- Holds the pilot's forward camera on the nose of a drone. The crew sets the tilt by hand, and it must stay put in flight.
- Camera: 20 g; body 14 mm long, 22 wide and 22 high, with an M2 thread in the middle of each side, 5 mm deep.
- Mounting: 1.6 mm plate with two 3.2 mm holes, 10 mm apart across the nose. The plate ends 6 mm ahead of them.
- M3 x 6 screws come up through the plate, with nuts 2.4 mm high on top.
- The body should be able to turn over the screw ends.
- Load: 3 g in a rough landing, plus motor vibration.
- 2,000 a year.

A U of sheet metal does this in one piece: two ears 22 mm apart inside, with an M2 screw through each into the camera. The 1 mm ears give a little, so the screws pull them onto the camera's sides, and friction holds the tilt.

The pivot height follows from the turning body. Its corners swing at √(7² + 11²) = 13.0 mm, and the screw ends stand 4.4 mm above the plate, so 17.4 mm is the least. I take 19.9 mm.

The strip is 11 mm wide, which keeps it just behind the plate's edge, and the ears end in a full radius round the pivot. At 3 g the camera pulls with only 0.6 N, so 1 mm of 5052 aluminium is ample. This alloy also folds at a 1 mm inside radius without cracking. The blank is laser-cut with all its holes, then both ears are folded and the part is anodised. Each ear has an 8 x 5 mm slot below the pivot.

The part in CadQuery (millimetres):

```python
"""Camera bracket."""

import cadquery as cq

M3_HOLE, M2_HOLE = 3.2, 2.2
ARM_Z = 165
TUBE = 19
SHEET = 1.6
CEILING_Z = ARM_Z + TUBE / 2
TOP_Z = CEILING_Z + SHEET
CAMERA_W = 22
CAMERA_Z = 196
BRACKET_T, BRACKET_W, BRACKET_R, BRACKET_PITCH = 1, 11, 1, 10
BRACKET_WINDOW = (8.5, 8, 5)  # height of its middle, length, width

pivot = CAMERA_Z - TOP_Z
inner, outer, top = CAMERA_W / 2, CAMERA_W / 2 + BRACKET_T, pivot + BRACKET_W / 2
window_z, window_l, window_w = BRACKET_WINDOW

inside = (
    cq.Workplane("XY", origin=(0, 0, BRACKET_T))
    .box(2 * BRACKET_W, 2 * inner, top, centered=(True, True, False))
    .edges("|X and <Z")
    .fillet(BRACKET_R)
)
side = (
    cq.Workplane("XZ")
    .slot2D(2 * pivot + BRACKET_W, BRACKET_W, 90)
    .moveTo(0, pivot)
    .circle(M2_HOLE / 2)
    .moveTo(0, window_z)
    .slot2D(window_l, window_w, 90)
    .extrude(CAMERA_W, both=True)
)
bracket = (
    cq.Workplane("XY")
    .box(BRACKET_W, 2 * outer, top, centered=(True, True, False))
    .edges("|X and <Z")
    .fillet(BRACKET_R + BRACKET_T)
    .cut(inside)
    .intersect(side)
    .faces("<Z")
    .workplane(origin=(0, 0, 0))
    .rarray(1, BRACKET_PITCH, 1, 2)
    .hole(M3_HOLE)
)

result = bracket
```
